- Holds a cart's tray of 1.2 mm sheet steel down on the frame that it stands on. The tray's load goes straight into the frame, not through this piece.
- One sits at the middle of each of four 20 × 20 mm rails, inside the frame. The tray's underside is level with the rails' top, the datum.
- The rail has an M5 thread in its inner face, 10 mm below the datum. The thread's flange is 10 mm across and stands 1 mm proud.
- Cartons pass beneath; nothing may hang lower than the rail.
- If someone lifts the cart by its tray, each piece takes about 60 N.
- The tray must come off with a screwdriver. Tray and frame are both welded, so their positions vary by some tenths.
- 2,400 a year.

The screw is horizontal and the tray's floor is flat, so the piece is an L: one leg spot-welded under the tray, the other hanging beside the rail with the screw through it. It is cut and folded from 1.2 mm DC01, which welds well to sheet of a similar gauge.

Both legs are 19 mm. The hanging one ends 1 mm above the rail's underside, so no carton catches on it. At 26 mm wide it covers the thread's 10 mm flange with room on both sides.

Lifting bends the welded leg: 60 N at about 10 mm is 0.6 N m, and a 26 × 1.2 mm section has 6.2 mm³, so it sees some 96 MPa.

The hole is 6.6 mm, 10 mm below the top. That leaves the M5 screw 0.8 mm all round, for the tolerances of two welded structures in height and along the rail. Toward the rail the hole gives nothing: four legs set flush with the flanges would jam between them if tray or frame were some tenths out. So each piece must be welded on with its leg 0.5 mm clear of the flange, and the screw then draws the leg up to it.

The part in CadQuery (millimetres):

```python
"""Tray tab."""

import cadquery as cq

SKIN = 1.2
WIDE_M5 = 6.6
TUBE = 20
TAB_W, TAB_LEG = 26, 19

tab = (
    cq.Workplane("XZ")
    .polyline([
        (0, -TAB_LEG),
        (0, 0),
        (-TAB_LEG, 0),
        (-TAB_LEG, -SKIN),
        (-SKIN, -SKIN),
        (-SKIN, -TAB_LEG),
    ])
    .close()
    .extrude(TAB_W / 2, both=True)
)
tab = tab.edges(cq.selectors.NearestToPointSelector((0, 0, 0))).fillet(2 * SKIN)
tab = tab.edges(cq.selectors.NearestToPointSelector((-SKIN, 0, -SKIN))).fillet(SKIN)
tab = tab.copyWorkplane(cq.Workplane("YZ", origin=(0, 0, -TUBE / 2))).hole(WIDE_M5, SKIN)

result = tab
```
